- Lift-up lid over the switches of a wall unit. Datum: the middle of the unit on the wall's face, z outward.
- The cover beneath is 400 x 275 mm; its rim is at z = 10, its face at z = 14. Handles reach z = 11. The lid may reach z = 30.
- Hinge axis: y = 132, z = 6.5. Two pockets at x = ±122, 21.4 mm wide, with 1 mm of floor to spare below a 4.5 mm radius.
- Four knurled 3 mm shafts enter from the pockets' sides, 0.2 N m each; together they must hold the lid level.
- Stops beside the pockets, 1.2 mm high on the cover's top edge, meet the lid's upper rim when it is lifted 3° past level.
- A push latch at (0, -104) grips a headed steel stud: 3 mm shank, 10 mm long, head's inner side at z = 13. It needs 1.5 mm of travel past shut.
- The user must see where to press.
- Self-extinguishing; side cores only from outside.
- 50,000 a year.

The shafts give 0.8 N m. With its centre of mass about 0.12 m from the axis, the lid may weigh up to 0.68 kg. Moulded in PC-ABS V0 it weighs about 0.42 kg.

It is a tray of 400 x 275 x 12 mm. The wall tapers from 3.75 mm at the hinges, where the lugs load it, to 2.25 mm at the free edge. The rim stands 3.5 mm off the cover's, which gives 3.1 mm at the latch.

Two lugs reach down to the axis. Each is a hood on four cheeks about 3.2 mm thick, not a solid block, and blends into the rim. Its eye is 2.92 mm, so the knurls bite; side pins form the eyes below the rim.

A tapered boss takes 6.5 mm of the stud in a 2.97 mm hole. Outside, a raised ring of 24 mm marks the spot to press. A push at a corner won't latch the lid.

The model, in FreeCAD:

```python
"""Lid. As it lies when shut."""

import FreeCAD as App
import Part
from FreeCAD import Vector
from math import cos, radians, tan

WIDTH, HEIGHT, CORNER = 400, 275, 20
SKIRT = 2
DRAFT = 1
RIM = 10
FACE = 14
LID_DEPTH, LID_GAP = 12, 3.5  # the gap leaves the latch its overtravel when the lid is warped
LID_EDGE = RIM + LID_GAP
LID_THICK, LID_THIN, HINGE_RIM = 3.75, 2.25, 3  # its wall at the hinges and at the free edge; the rim that meets the stops
SPOT_D, SPOT_W, SPOT_H = 24, 2, 0.5  # a ring on the lid marks where to press
HINGE_X, HINGE_Y, HINGE_Z = (-122, 122), HEIGHT / 2 - 5.5, 6.5
LUG_W, LUG_REACH, LUG_BLEND, KNUCKLE_R = 21, 7.5, 6, 4.5
CHEEKS, CHEEK = 4, 3.3  # two for each shaft
POCKET_Y = HINGE_Y - 8.5
SHAFT_D = 3
KNURL_BITE = 0.08
LATCH_Y = -104
STRIKER_Z = 13
STRIKER_D = 3
STRIKER_L = 10
STRIKER_GRIP = 6.5
STRIKER_BITE = 0.03
SIDES = (-1, 1)
X_AXIS, Z_AXIS = Vector(1, 0, 0), Vector(0, 0, 1)


def pad(length, width, radius, z, height, taper=DRAFT, at=(0, 0)):
    """A drafted block with round corners that starts at z; a negative height points into the wall."""
    rise = abs(height)
    inset = rise * tan(radians(taper))
    x, y = length / 2 - radius, width / 2 - radius
    parts = []
    for across, along, angle in ((width, 2 * x, 0), (length, 2 * y, 90)):
        end = across / 2
        block = prism([(-end, 0), (end, 0), (end - inset, rise), (inset - end, rise)], along)
        parts.append(block.rotated(Vector(), Z_AXIS, angle))
    for cx, cy, angle in ((x, y, 0), (-x, y, 90), (-x, -y, 180), (x, -y, 270)):
        corner = Part.makeCone(radius, radius - inset, rise, Vector(), Z_AXIS, 90)
        parts.append(corner.rotated(Vector(), Z_AXIS, angle).translated(Vector(cx, cy, 0)))
    block = parts[0].multiFuse(parts[1:]).removeSplitter().Solids[0]
    if height < 0:
        block = block.rotated(Vector(), X_AXIS, 180)
    return block.translated(Vector(*at, z))


def prism(points, length):
    """An outline in y and z, drawn out along x."""
    corners = [Vector(-length / 2, y, z) for y, z in points]
    return Part.Face(Part.makePolygon(corners + corners[:1])).extrude(Vector(length, 0, 0))


def fillet_top(solid, radius):
    """Rounds the edges of the highest face."""
    top = max(solid.Faces, key=lambda face: face.CenterOfMass.z)
    return solid.makeFillet(radius, top.Edges)


def lid_inside(y):
    """The height of the shut lid's inner face."""
    return LID_EDGE + LID_DEPTH - LID_THIN - (LID_THICK - LID_THIN) * (y / HEIGHT + 0.5)


def make_lug():
    """About the hinge's axis: a hood on four cheeks."""
    root, thick = lid_inside(POCKET_Y - 2) - HINGE_Z, LUG_REACH + KNUCKLE_R
    hood = [
        (KNUCKLE_R, 0),
        (KNUCKLE_R + 0.15, root),
        (-LUG_REACH - 1, root),
        (-LUG_REACH - 1, 1.5),
        (-KNUCKLE_R / 2, -KNUCKLE_R * cos(radians(30))),
    ]
    knuckle = Part.makeCylinder(KNUCKLE_R, 2 * LUG_W, Vector(-LUG_W, 0, 0), X_AXIS)
    lug = knuckle.fuse(prism(hood, 2 * LUG_W)).removeSplitter()
    lug = lug.common(pad(LUG_W + 0.2, 2 * thick, 4, root, -root - KNUCKLE_R - 1, 0.6, (0, KNUCKLE_R)))
    # Blends into the lid's rim
    blend, rim = LUG_BLEND, HEIGHT / 2 - HINGE_RIM - HINGE_Y
    bottom = FACE + 0.8 - HINGE_Z
    depth = root - bottom
    web_w = LUG_W + 2 * blend - 1
    web = Part.makeBox(web_w, blend + 1, depth, Vector(-web_w / 2, rim - blend, bottom))
    for s in SIDES:
        web = web.cut(Part.makeCylinder(blend, depth, Vector(s * (LUG_W / 2 + blend), rim - blend, bottom)))
    lug = lug.fuse(web).removeSplitter()
    pitch = (LUG_W - CHEEK) / (CHEEKS - 1)
    for i in range(CHEEKS - 1):
        x = (i - (CHEEKS - 2) / 2) * pitch
        lug = lug.cut(
            pad(pitch - CHEEK + 0.2, 2 * thick - 2 * SKIRT, 0.8, -KNUCKLE_R - 1, root + KNUCKLE_R + 1, 0.6, (x, KNUCKLE_R))
        )
    shaft = Part.makeCylinder((SHAFT_D - KNURL_BITE) / 2, LUG_W + 1, Vector(-(LUG_W + 1) / 2, 0, 0), X_AXIS)
    return lug.cut(shaft).removeSplitter()


lid = fillet_top(pad(WIDTH, HEIGHT, CORNER, LID_EDGE, LID_DEPTH), 2)

slope = prism([(-HEIGHT, 0), (HEIGHT, 0), (HEIGHT, lid_inside(HEIGHT)), (-HEIGHT, lid_inside(-HEIGHT))], WIDTH)
hollow = pad(
    WIDTH - 2 * SKIRT, HEIGHT - SKIRT - HINGE_RIM, CORNER - SKIRT, LID_EDGE, LID_DEPTH, at=(0, (SKIRT - HINGE_RIM) / 2)
).common(slope).Solids[0]
lid = lid.cut(fillet_top(hollow, 0.8))

lug = make_lug()
for x in HINGE_X:
    lid = lid.fuse(lug.translated(Vector(x, HINGE_Y, HINGE_Z)))

boss = STRIKER_Z + STRIKER_L - STRIKER_GRIP
lid = lid.fuse(Part.makeCone(3, 3.5, lid_inside(LATCH_Y) + 0.2 - boss, Vector(0, LATCH_Y, boss)))
lid = lid.cut(Part.makeCylinder((STRIKER_D - STRIKER_BITE) / 2, STRIKER_GRIP, Vector(0, LATCH_Y, boss)))

spot = Vector(0, LATCH_Y, LID_EDGE + LID_DEPTH)
ring = Part.makeCone(SPOT_D / 2, SPOT_D / 2 - SPOT_H, SPOT_H, spot)
ring = ring.cut(Part.makeCone(SPOT_D / 2 - SPOT_W, SPOT_D / 2 - SPOT_W + SPOT_H, SPOT_H, spot))
lid = lid.fuse(ring)

result = lid.removeSplitter()
Part.show(result)
```
